A robot forearm needs a cross-piece near its top that ties two rails together and carries the wrist's drive. Datum: the forearm's axis, with z = 0 at the piece's top face.
- Rails: inner faces at x = ±33, 39 wide up to z = 0 and 30 wide above it. M2.5 screws come through them at y = ±8, z = -2.5, and reach 5 mm past those faces.
- A servo bracket, 8 thick, hangs below on M3 screws at x = 4.2, y = ±10. It passes on 750 N, up or down, acting at x = 25.3.
- Caps stand on top, with M3 screws at (±15, ±31).
- Sheet covers, inner faces 38.4 from the axis on all four sides, need backing against a push.
- Free way for tubes at y = -20 to -22, |x| < 25, and y = 20 to 22, |x| < 20; a pushrod at x = 23.3 to 27.3, y = 6 to 18; a thin lead at (-23, 3).
- 200 a year, dry indoor use.

The 750 N acts close to the right rail, which takes 750 x 58.3/66 = 660 N. At the bracket's screws that bends the plate with 660 x 28.8 mm = 19 N m. The strip between the two tube windows is 26 mm wide, or 19.2 mm less the screws' holes. At 5 mm thick it sees about 240 MPa, against some 270 MPa at which 6061-T6 yields; 4 mm would bring it to 370.

I mill it from plate, because all openings and the caps' threads come from one side. Only the four M2.5 threads go into the edges. On the right, one of them opens into the pushrod's slot at x = 28, where a screw that reaches in 5 mm ends flush.

Wings run out to x = ±38 beyond the rails' edges, and lugs to y = ±38, each 0.4 mm behind the covers. The wings start at y = 21.6, so the cutter's 2.1 mm corner ends at the rail's edge. The lead has a window of its own, 22 x 17 mm.

The part in CadQuery (millimetres):

```python
"""Deck. Here z = 0 is its underside, 5 mm below the brief's datum at the top face."""

import cadquery as cq

CORNER = 2.1  # inside corner left by a 4 mm cutter
PITCH = {1.6: 0.35, 2: 0.4, 2.5: 0.45, 3: 0.5, 4: 0.7}  # ISO metric coarse
CLEAR = {1.6: 1.9, 2: 2.4, 2.5: 2.9, 3: 3.4, 4: 4.5}  # clearance holes
LIP_X = 38  # the wings run out to here, and back the side covers from inside
RAIL_X = 33
DECK_T = 5
DECK_Y = 38
DECK_SCREW_Y, DECK_WING_Y = 8, (21.6, 26.5)
DECK_ROD_X, DECK_ROD_Y, DECK_LEAD_WINDOW = (22.5, 28), 4, (-25, -3, -8.5, 8.5)
CAP_SCREW_X = 15
CAP_SCREW_Y = 31
CRANK_T = 10
ROD_X = 25.3
WRIST_SERVO = dict(top=10, collar=1.6)  # standard servo case
CRANK_GAP = 0.5
CRANK_X = ROD_X - CRANK_T / 2
WRIST_SERVO_X = CRANK_X - CRANK_GAP - WRIST_SERVO["collar"] - WRIST_SERVO["top"]
BRACKET_T = 8
BRACKET_SCREW_Y = 10


def tapped(at, along, d, depth):
    """A blind thread; the core hole runs three pitches deeper."""
    plane = cq.Plane(origin=at, xDir=(0, 1, 0), normal=along)
    thread = cq.Workplane(plane).circle(d / 2).extrude(depth)
    core = cq.Workplane(plane).circle((d - PITCH[d]) / 2).extrude(depth + 3 * PITCH[d])
    return thread.union(core)


BRACKET_X = WRIST_SERVO_X - BRACKET_T / 2
CAP_SCREWS = [(sx * CAP_SCREW_X, sy * CAP_SCREW_Y) for sy in (-1, 1) for sx in (-1, 1)]

quarter = [(RAIL_X, DECK_WING_Y[0]), *[(LIP_X, y) for y in DECK_WING_Y], (31.5, DECK_WING_Y[1]), (19, DECK_Y), (12, DECK_Y), (8, 31)]
half = [(x, -y) for x, y in quarter[::-1]] + quarter
front = [(-29, -13), (29, -13), (29, -22), (25, -27), (-25, -27), (-29, -22)]  # front tubes
x0, x1 = DECK_ROD_X
rear = [(-29, 13), (x0, 13), (x0, DECK_ROD_Y), (x1, DECK_ROD_Y), (x1, 23), (25, 27), (-25, 27), (-29, 22)]  # rear tubes and pushrod
u0, u1, v0, v1 = DECK_LEAD_WINDOW  # palm lead

deck = (
    cq.Workplane("XY")
    .polyline(half + [(-x, -y) for x, y in half]).close()
    .polyline(front).close()
    .polyline(rear).close()
    .polyline([(u0, v0), (u1, v0), (u1, v1), (u0, v1)]).close()
    .extrude(DECK_T)
    .edges("|Z").fillet(CORNER)
)
screws = cq.Workplane("XY").pushPoints(CAP_SCREWS).circle(3 / 2).extrude(DECK_T)
bracket_screws = (
    cq.Workplane("XY")
    .pushPoints([(BRACKET_X, s * BRACKET_SCREW_Y) for s in (-1, 1)])
    .circle(CLEAR[3] / 2)
    .extrude(DECK_T)
)
deck = deck.cut(screws).cut(bracket_screws)
for s in (-1, 1):
    for y in (-DECK_SCREW_Y, DECK_SCREW_Y):
        deck = deck.cut(tapped((s * RAIL_X, y, DECK_T / 2), (-s, 0, 0), 2.5, 5.8))

result = deck
```
